Please design the strip that runs along the hull side beneath each bow plane's root, port and starboard. It carries on from a guard block ahead of it and keeps lines from riding up into the gap between hull and plane.

Take the point where the plane's axis meets the flat hull side as zero, with y aft, z up and x outboard.
- The guard block ends at y -191, 80 mm out and from z -115 to -90; continue from there without a step.
- M6 threads wait in two frames behind the 6 mm skin, at y -105 and y +115, both at z -110. Use 16 mm of thread.
- The plane turns 25° each way, and 30° at its stops. Its inner end is at x 95, from 89 ahead of the axis to 266 behind it. Its hub is 60 across.

The only loads are water at 3 m/s and the rub of a line. Quantity: 4 a year. The hull is painted aluminium in sea water.

A strip of one thickness can be cut flat, so this is 20 mm ABS sheet, profiled and painted. ABS doesn't corrode against the aluminium skin, and the loads ask for nothing stronger.

The outline starts 80 wide at the guard block and tapers over 555 mm to 8 at the tail, with 400 mm radii at its bends, so a line leaves gradually. Abreast of the plane's leading edge the strip is 73 wide, and it narrows from there, so at least 22 mm is left to the plane's inner end at any angle.

A square front end makes a step under the guard block: the strip's underside is at z -120 and the block's at -115, so 5 mm of it faces the flow and can catch a line. The front end's upper and lower edges are therefore bevelled, 5 mm deep over 20 mm of length, and the underside starts level with the block's; with both bevelled, the piece can still be turned over. The step on top, 15 mm high at the front end, faces aft, and the bevel behind it lets a line pass.

The screws go in through the outer edge. Each M6 head seats 18 mm from the skin, so a 40 mm screw gives 40 - 18 - 6 = 16 mm of thread. The head's bore is 11 across and leaves 4.5 mm of ABS above and below. Because the bores lie at mid-thickness, the same piece turned over fits the other side.

The part in build123d (millimetres):

```python
"""Ledge. It runs aft from the root block (the guard block), under the plane's root; x is outboard from the skin.
y is counted from the hull's nose tip, with the plane's axis at 1235; z = 0 is the strip's mid-thickness, 110 below that axis."""

from build123d import *

HULL_W = 1200
BLOCK_SCREW_Z, LEDGE_Z, LEDGE_T = (700, 530), 460, 20
PLATE = 20
NOSE_FRAME_Y, BOW_FRAME_Y, FORE_FRAME_Y, FRONT_VESSEL_Y, SADDLE_Y, AFT_VESSEL_Y, AFT_FRAME_Y = FRAME_Y = (850, 1120, 1340, 2910, 3880, 4850, 6420)
CLEARANCE = {3: 3.4, 4: 4.5, 5: 5.5, 6: 6.6, 8: 9, 10: 11, 12: 13.5, 16: 17.5, 30: 33}
HEAD = {3: (5.5, 2.5), 4: (7, 3), 5: (8.5, 4), 6: (10, 5), 8: (13, 6), 10: (16, 8), 12: (18, 10), 16: (24, 14)}
UP = (0, 0, 1)
PORT = (1, 0, 0)
TOP = (Align.CENTER, Align.CENTER, Align.MAX)


def place(origin, z=UP, x=None):
    return Location(Plane(origin, x_dir=x, z_dir=z))


def sunk_by(places, depth):
    return [at * Pos(0, 0, -depth) for at in places]


def drilled(places, d, depth, above=0):
    """A hole from each place down its z."""
    with Locations(*sunk_by(places, -above)):
        Cylinder(d / 2, depth + above, align=TOP, mode=Mode.SUBTRACT)


def counterbored(seats, m, under, over):
    """Holes for cap screws whose heads bear at these places."""
    drilled(seats, CLEARANCE[m], under)
    drilled(seats, HEAD[m][0] + 1, 0, over)


def root_screws(side):
    """Where the screws of the root block and of the ledge pass the skin, into the edges of three frames."""
    spots = [(NOSE_FRAME_Y, z) for z in BLOCK_SCREW_Z] + [(y, LEDGE_Z + LEDGE_T / 2) for y in (BOW_FRAME_Y, FORE_FRAME_Y)]
    return [place((side * HULL_W / 2, y + PLATE / 2, z), (side, 0, 0)) for y, z in spots]


BLOCK_SEAT = 18  # from the skin to the heads of the root screws

with BuildPart() as part:
    with BuildSketch() as plan:
        Polygon((0, 1045), (80, 1045), (62, 1300), (40, 1480), (8, 1600), (0, 1600), align=None)
        fillet([v for v in plan.vertices() if 1100 < v.Y < 1550], 400)
    extrude(amount=LEDGE_T / 2, both=True)
    with BuildSketch(Plane.YZ):
        Polygon((1025, 0), (1625, -150), (1625, 150), align=None)  # a wedge that bevels both front edges, 5 deep over 20, to meet the root block's underside
    extrude(amount=HULL_W, both=True, mode=Mode.INTERSECT)
    seats = [place((BLOCK_SEAT, at.position.Y, 0), PORT) for at in root_screws(1)[2:]]
    counterbored(seats, 6, BLOCK_SEAT, 80)

result = part.part
```
